Before a column is pressurised, its air must be bled off through a small valve on the lid. The steel valve body exists; you design the part that turns in it. Datum: the body's top face, measuring down. The body has a 10 mm bore to 7 mm, an M8 × 1 thread to 19 mm, a 7 mm bore to 21 mm, and in that floor a 2.5 mm hole with a sharp edge, where the air arrives.

Shut, it must hold 8 bar. One turn by hand must open it, and air and liquid must then leave only through a tube or syringe with a male luer tip (6% taper), pushed in from the top. Closing should take no tool. It meets sodium hydroxide and 20% ethanol. One per column, 100 a year.

I make a needle valve whose screw is also the outlet. PEEK seals on the steel edge under finger torque and won't seize in the steel thread. At 100 a year it is turned from bar.

The nose is a 45° cone that closes the 2.5 mm hole. The head stays 1 mm above the body when shut, so the cone always seats first. One turn lifts it 1 mm. Air then passes round the 5.5 mm nose, into a 1.5 mm cross hole and up a 2.5 mm bore to the luer mouth, which is 4.29 mm wide, 8 mm deep and tapered 6%.

Above the thread a 1.5 mm O-ring on a 7.5 mm root seals in the 10 mm bore with 17% squeeze. It is still inside the bore after one turn, so nothing leaks past the thread. The head is 16 mm across, 8 mm high and knurled for wet fingers. Cone, thread and groove are cut in one chucking to run true.

CAD program (OpenSCAD, mm):

```openscad
// Vent screw. Its cone shuts the body's hole; one turn lets air through the cross hole to the luer mouth.
// Drawn shut: z runs up, and z = 0 is 15 mm below the body's top face.

$fn = 96;
eps = 0.01;

EDGE = 0.5;
PORT_PITCH = 1;
VENT_FLOOR = -6;
VENT_BORE = 10;
VENT_THREAD = 8;
VENT_WAY = 2.5;
VENT_HEAD_D = 16;
VENT_HEAD_Z = 16;
VENT_TOP = 24;
LUER_D = 4.29;
LUER_L = 8;
LUER_TAPER = 0.06;
VENT_NOSE_D = 5.5;
VENT_CROSS_D = 1.5;
VENT_CROSS_Z = -2.5;
VENT_THREAD_Z = -1;
VENT_LAND = 9;
VENT_GROOVE = [10.5, 12.5];
VENT_ROOT = 7.5;
VENT_PLAY = 0.1;

way = VENT_WAY / 2;
nose = VENT_NOSE_D / 2;
thread = VENT_THREAD / 2;
relief = thread - 0.7 * PORT_PITCH;
land = (VENT_BORE - VENT_PLAY) / 2;
head = VENT_HEAD_D / 2;

module body() {
    rotate_extrude()
        polygon([
            [0, VENT_FLOOR - EDGE],
            [way - EDGE, VENT_FLOOR - EDGE],
            [nose, VENT_FLOOR + nose - way],
            [nose, VENT_THREAD_Z],
            // M8 x 1
            [thread - EDGE, VENT_THREAD_Z],
            [thread, VENT_THREAD_Z + EDGE],
            [thread, VENT_LAND - 2 * PORT_PITCH],
            [relief, VENT_LAND - 2 * PORT_PITCH],
            [relief, VENT_LAND],
            // land with its seal groove
            [land, VENT_LAND],
            [land, VENT_GROOVE[0]],
            [VENT_ROOT / 2, VENT_GROOVE[0]],
            [VENT_ROOT / 2, VENT_GROOVE[1]],
            [land, VENT_GROOVE[1]],
            [land, VENT_HEAD_Z],
            // knurled
            [head - EDGE, VENT_HEAD_Z],
            [head, VENT_HEAD_Z + EDGE],
            [head, VENT_TOP - EDGE],
            [head - EDGE, VENT_TOP],
            [0, VENT_TOP]
        ]);
}

// female luer
module luer() {
    rotate_extrude()
        polygon([
            [0, VENT_TOP - LUER_L],
            [(LUER_D - LUER_TAPER * LUER_L) / 2, VENT_TOP - LUER_L],
            [LUER_D / 2, VENT_TOP],
            [LUER_D / 2, VENT_TOP + eps],
            [0, VENT_TOP + eps]
        ]);
}

difference() {
    body();
    luer();
    translate([0, 0, VENT_CROSS_Z])
        cylinder(d = VENT_WAY, h = VENT_TOP - VENT_CROSS_Z + eps);
    translate([0, 0, VENT_CROSS_Z])
        rotate([90, 0, 0])
            cylinder(d = VENT_CROSS_D, h = VENT_NOSE_D + 2, center = true);
}
```
